The lower line conductor of a 100 A outdoor fuse connects to this part.

Positions are from the insulator's axis, forward, and from the lower clamp's centre, up.

- It seats on a flat steel saddle face, 45 mm forward. Two 8 mm clamp legs pass 36 mm either side, and an M6 bolt passes 3 mm up.
- A silvered contact strip, 24 mm high, is pressed on its front around the M6 bolt.
- The line stud is an M8 carriage bolt, 76 mm down and pointing forward. Its 8 mm square is 3 mm long and must not stand proud of the face, which lies 1.5 mm behind the axis. There the stud keeps away from hot gas that blows down 145 mm in front of the axis.
- A conductor clamp straddles the part there, with ears 34 mm apart.
- The porcelain has a 31 mm radius and ends 24 mm down.
- Current density: 3.5 A/mm² at most.
- Outdoors, -40 to +45 °C. Quantity: 20,000 yearly.

The contact strip sits in front of the insulator, but the stud belongs beneath it, away from the gas. One cranked copper strap joins the two. It runs down past the porcelain, turns back under its foot and drops to the stud, 49.5 mm further back.

The strap is 30 mm wide, so the conductor clamp's ears pass it with 2 mm each side. Its 3.04 mm thickness just holds the bolt's 3 mm square, and a lug lies flat. The 8.8 mm square hole keeps the bolt from turning as the nut is tightened.

Current doesn't set the section. At the stud hole, the narrowest place, 21.2 × 3.04 mm gives 64 mm², and 100 A makes 1.6 A/mm².

At the saddle the strap widens into wings, 92 × 26 mm, with holes for both clamp legs. A tug on the conductor therefore can't turn it about the single M6 bolt.

It is stamped and bent from ETP copper, then tinned, which keeps the bolted faces from oxidising.

CAD program (FreeCAD, mm):

```python
"""Lower terminal."""

from math import cos, pi, radians, sin, tan
import FreeCAD as App
import Part
from FreeCAD import Vector

PLATE, PLATE_R = 3.04, 3.5
CORNER_R = 2
M6_HOLE, M8_HOLE, NECK_HOLE = 6.6, 9, 8.8
BOW_R = 36
SADDLE_X = 45
SADDLE_W = 92
CENTRE_HOLE_Z = 3
STRAP_X, STRAP_W, STRAP_END = SADDLE_X + PLATE, 30, 13
LOWER_STUD_Z = -76
CRANK_X, CRANK_Z, CRANK_SLOPE, CRANK_R, LOWER_STRAP_TOP = -4.5, -42, 10, 25, 26
WING_H = 26

elbow_z = CRANK_Z - (SADDLE_X - CRANK_X) * tan(radians(CRANK_SLOPE))
turn = radians(90 - CRANK_SLOPE)
outer_r = PLATE_R + PLATE

# Centres of the two bends
upper = Vector(SADDLE_X - CRANK_R, -STRAP_W / 2, CRANK_Z + CRANK_R * tan(turn / 2))
lower = Vector(CRANK_X + outer_r, -STRAP_W / 2, elbow_z - outer_r * tan(turn / 2))


def on_circle(centre, radius, angle):
    return centre + Vector(radius * cos(angle), 0, radius * sin(angle))


def strip_side(upper_r, lower_r):
    """One long side of the bent strip's section, from the top down."""
    a = [on_circle(upper, upper_r, t) for t in (0, -turn / 2, -turn)]
    b = [on_circle(lower, lower_r, t) for t in (pi - turn, pi - turn / 2, pi)]
    top = Vector(a[0].x, a[0].y, LOWER_STRAP_TOP)
    bottom = Vector(b[2].x, b[2].y, LOWER_STUD_Z - STRAP_END)
    curves = [
        Part.LineSegment(top, a[0]),
        Part.Arc(*a),
        Part.LineSegment(a[2], b[0]),
        Part.Arc(*b),
        Part.LineSegment(b[2], bottom),
    ]
    return [c.toShape() for c in curves], top, bottom


def edges_along(part, way, length):
    return [
        e for e in part.Edges
        if abs(e.Length - length) < 0.01 and abs(e.tangentAt(e.FirstParameter).dot(way)) > 0.999
    ]


def hole(diameter, y, z):
    return Part.makeCylinder(diameter / 2, 2 * STRAP_X, Vector(-STRAP_X, y, z), Vector(1, 0, 0))


near, near_top, near_bottom = strip_side(CRANK_R, outer_r)
far, far_top, far_bottom = strip_side(CRANK_R + PLATE, PLATE_R)
top_end = Part.makeLine(far_top, near_top)
bottom_end = Part.makeLine(near_bottom, far_bottom)
section = Part.Face(Part.Wire(near + [bottom_end] + far[::-1] + [top_end]))
strap = section.extrude(Vector(0, STRAP_W, 0))

wings = Part.makeBox(PLATE, SADDLE_W, WING_H, Vector(SADDLE_X, -SADDLE_W / 2, -WING_H / 2))
terminal = strap.fuse(wings).removeSplitter()
terminal = terminal.makeFillet(2 * CORNER_R, edges_along(terminal, Vector(1, 0, 0), PLATE))

neck = Part.makeBox(
    2 * STRAP_X, NECK_HOLE, NECK_HOLE,
    Vector(-STRAP_X, -NECK_HOLE / 2, LOWER_STUD_Z - NECK_HOLE / 2),
)
neck = neck.makeFillet(1, edges_along(neck, Vector(1, 0, 0), 2 * STRAP_X))
terminal = terminal.cut([
    hole(M6_HOLE, 0, CENTRE_HOLE_Z),
    hole(M8_HOLE, -BOW_R, 0),
    hole(M8_HOLE, BOW_R, 0),
    neck,
])

result = terminal
Part.show(result)
```
